- Front end of a 138 bar cylinder that rocks in a fork. Proof 207 bar; 34 kN reaction. 150 a year.
- Datum: the rocking axis, distances along the rod.
- Fork: cheeks 77 mm apart, roof 40 mm above, inside corners R14. The nose points 3° to 16° up.
- Two flanged pins, 29.96 mm, in bushes 35 mm outside and 12.3 mm long.
- Gland: M45 × 1.5, then a 42 mm seat; 40 mm long, front face 2 mm ahead. Its wiper sheds water and fat, which must drain.
- Clevis, 44 mm across: comes back to 18 mm ahead.
- Barrel: M68 × 1.5, with a 65 mm seal seat; its end is 94.5 mm behind, its 75 mm shoulder 125 mm behind.
- Piston, 53.5 mm across its end face: to be stopped 94 mm behind.
- Below, 76 mm behind: G3/8 oil port.
- On top, 52 mm behind: M8 eye bolt, 13 mm shank, 20 mm collar.
- Hosed daily.

The head holds pressure, takes the whole rod reaction and must still swing under a low roof. I turn it from 304, then mill the flats, bush seats and ports.

The front ring is 86 mm across, with side flats 76 mm apart. Bush seats 12 mm deep leave each bush 0.3 mm proud, so bronze runs against the fork and not steel. The top is milled to 30 mm above the axis, and its front corner then rises to 37.7 mm at 16°.

Behind the ring the outside is 75 mm. Over the 65 mm seal seat, the hoop stress at 207 bar is 146 MPa, against a yield of 205.

A 47 mm recess takes the clevis, and a 14 mm hole below drains it. The 42 mm gallery leads oil to the port and leaves a shoulder that stops the piston. The eye bolt's hole is drilled flat-bottomed, which leaves 4 mm of wall over the oil.

The part in CadQuery (millimetres):

```python
"""Cylinder head. z runs back from its front face, which is 32 mm ahead of the rocking axis; x is up.

TRUNNION_Z, HEAD_Z, SEAM_Z, EYE_Z and HEAD_PORT_Z count from a point 82 mm ahead of that axis.
"""

from math import radians, tan
import cadquery as cq

TRUNNION_D = 30
TRUNNION_BUSH = (TRUNNION_D, 35, 12.3)
TRUNNION_Z = 82
BARREL_D = 75
HEAD_Z, SEAM_Z, SOCKET = 50, 207, 31
HEAD_L = SEAM_Z - HEAD_Z
RING_D, RING_L, HEAD_FLAT, HEAD_TOP, TOP_L, BUSH_DEPTH = 86, 55, 38, 30, 65, 12
RECESS_D, RECESS, DRAIN_D, DRAIN_Z, GLAND_L, GLAND_SEAT = 47, 30, 14, 21, 40, 42
NECK_D = 30
GALLERY_D = 42
GALLERY_Z = 93
BARREL_THREAD = 68
GLAND_THREAD = 45
FINE = 1.5
SEAL_SEAT = 65
EYE_Z = 134
HEAD_PORT_Z = 158
PORT_SPOT = (28, 3)
EYE_SPOT = (21, 1.5)
PORT = (16.66, 1.337, 18.5, 21)
EYE_TAP = (8, 1.25, 15, 17, 180)


def mirrored(points, length):
    return [(d, length - z) for d, z in reversed(points)]


BARREL_SOCKET = [(BARREL_THREAD, 0), (BARREL_THREAD, 18), (BARREL_THREAD - FINE, 18), (SEAL_SEAT, 20), (SEAL_SEAT, SOCKET)]
SOCKET_RELIEF = (BARREL_THREAD + 0.5, 15, 18)
HEAD = [(RING_D - 6, 0), (RING_D, 3), (RING_D, RING_L - 2), (RING_D - 4, RING_L), (BARREL_D, RING_L), (BARREL_D, HEAD_L - 0.8), (BARREL_D - 1.6, HEAD_L)]
HEAD_FRONT = [(RECESS_D, 0), (RECESS_D, RECESS), (GLAND_THREAD, RECESS), (GLAND_THREAD, RECESS + 21), (GLAND_THREAD - FINE, RECESS + 21),
              (GLAND_SEAT, RECESS + 23), (GLAND_SEAT, RECESS + GLAND_L), (NECK_D, RECESS + GLAND_L)]
HEAD_REAR = [(NECK_D, GALLERY_Z), (GALLERY_D, GALLERY_Z)] + mirrored(BARREL_SOCKET + [(GALLERY_D, SOCKET)], HEAD_L)
HEAD_RELIEFS = [(GLAND_THREAD + 0.5, RECESS + 18, RECESS + 21), (SOCKET_RELIEF[0], HEAD_L - SOCKET_RELIEF[2], HEAD_L - SOCKET_RELIEF[1])]


def turned(profile):
    """A body about z, from the (diameter, z) corners of its half section."""
    return (
        cq.Workplane("XZ")
        .polyline([(d / 2, z) for d, z in profile])
        .close()
        .revolve(360, (0, 0), (0, 1))
    )


def spot_faced(spot, d, pitch, depth, drilled, point=140):
    """The room of a tapped hole whose seat, at z = 0, is sunk in a round wall."""
    spot_d, spot_depth = spot
    core = d - pitch
    tip = drilled + core / 2 * tan(radians(90 - point / 2))
    return turned([(0, -tip), (core, -drilled), (core, -depth), (d, -depth), (d, 0),
                   (spot_d, 0), (spot_d, 2 * spot_depth), (0, 2 * spot_depth)])


EYE_SEAT = cq.Plane((BARREL_D / 2 - EYE_SPOT[1], 0, EYE_Z - HEAD_Z), (0, 0, 1), (1, 0, 0)).location
HEAD_PORT = cq.Plane((PORT_SPOT[1] - BARREL_D / 2, 0, HEAD_PORT_Z - HEAD_Z), (0, 0, 1), (-1, 0, 0)).location

head = turned(HEAD + list(reversed(HEAD_FRONT + HEAD_REAR)))
for d, start, end in HEAD_RELIEFS:
    head = head.cut(cq.Workplane("XY", origin=(0, 0, start)).circle(d / 2).extrude(end - start))

# clears the fork's roof as the cylinder rocks
head = head.cut(
    cq.Workplane("XY", origin=(HEAD_TOP, 0, 0)).box(RING_D, RING_D, TOP_L, centered=(False, True, False))
)

for s in (1, -1):
    flat = cq.Workplane("XZ", origin=(0, s * HEAD_FLAT, TRUNNION_Z - HEAD_Z))
    head = head.cut(flat.rect(RING_D, RING_D).extrude(-s * 10, combine=False))
    head = head.cut(flat.circle(TRUNNION_BUSH[1] / 2).extrude(s * BUSH_DEPTH, combine=False))

# what the wiper sheds is washed out here
head = head.cut(cq.Workplane("YZ", origin=(0, 0, DRAIN_Z)).circle(DRAIN_D / 2).extrude(-RING_D))

head = head.cut(cq.Workplane(obj=spot_faced(EYE_SPOT, *EYE_TAP).val().moved(EYE_SEAT)))
head = head.cut(cq.Workplane(obj=spot_faced(PORT_SPOT, *PORT).val().moved(HEAD_PORT)))

result = head
```
